Each wing of our aircraft slides onto a round tube, which alone would let it twist and slide off again. A pin 95 mm behind the tube has to stop both.

Along the pin's axis, with zero at the wing's end rib and plus into the wing: the wing's rib is 4 mm thick, from 0 to 4, with an 8.2 mm hole. The body's rib is 16 mm thick, from −33 to −17, with a reamed 10 mm hole. Between them is a 17 mm gap that must be kept.

The pin stays on the wing when the wing comes off in the field. Lock nuts M8, 9.2 mm high, and washers of 1.6 mm are the standard here. One person tightens them with ordinary spanners, in rain if need be.

In a 4 g pull-up the lift of 820 N acts 80 mm behind the tube. We need 30 pins a year.

Twist first: 820 × 80 / 95 = 690 N across the pin. Over the 17 mm gap that bends the 10 mm shank with 690 × 17 = 11.7 N m, or about 120 MPa if the wing's end gives no support. Stainless steel 304 carries it and needs no coating that handling would wear off.

The pin is turned from 14 mm hexagon bar. The hexagon stays as a 17 mm long collar that fills the gap between the ribs, so tightening either nut clamps metal to metal, and a spanner on the flats holds the pin meanwhile.

Toward the body a 9.94 mm shank slides into the reamed hole, with a chamfer to find it. The shank ends 0.5 mm short of the rib's far face, so the washer presses on the rib and not on the shank. Then come 14 mm of M8 thread. On the wing's side, 19 mm of M8 passes the rib, washer and nut, 14.8 mm together. That nut stays tight when the wing comes off.

The model, in OpenSCAD:

```openscad
// Wing pin.

$fn = 96;

LEAD_IN = 0.4;
WING_PIN = [10, 16, 8];  // diameters: shank, collar, thread
WING_PIN_FLATS = 14;
CENTRE_RIB_X = -33;  // the body's rib: its far face along the pin's axis,
CENTRE_RIB = 16;     // and its thickness

shank = WING_PIN[0] / 2;
collar = WING_PIN[1] / 2;
thread = WING_PIN[2] / 2;
rib = CENTRE_RIB_X + CENTRE_RIB;
inner = CENTRE_RIB_X + 0.5;

// z = 0 is the root rib's face; it points into the wing.
wing_pin_profile = [
    [0, inner - 14],
    [thread - 0.8, inner - 14],
    [thread, inner - 13.2],
    [thread, inner],
    [shank - 0.03 - LEAD_IN, inner],
    [shank - 0.03, inner + LEAD_IN],
    [shank - 0.03, rib],
    [collar, rib],
    [collar, 0],
    [thread, 0],
    [thread, 18.2],
    [thread - 0.8, 19],
    [0, 19]
];

module hexagon(across_flats, bottom, top) {
    translate([0, 0, bottom])
        cylinder(r = across_flats / 2 / cos(30), h = top - bottom, $fn = 6);
}

intersection() {
    rotate_extrude() polygon(wing_pin_profile);
    hexagon(WING_PIN_FLATS, inner - 15, 20);
}
```
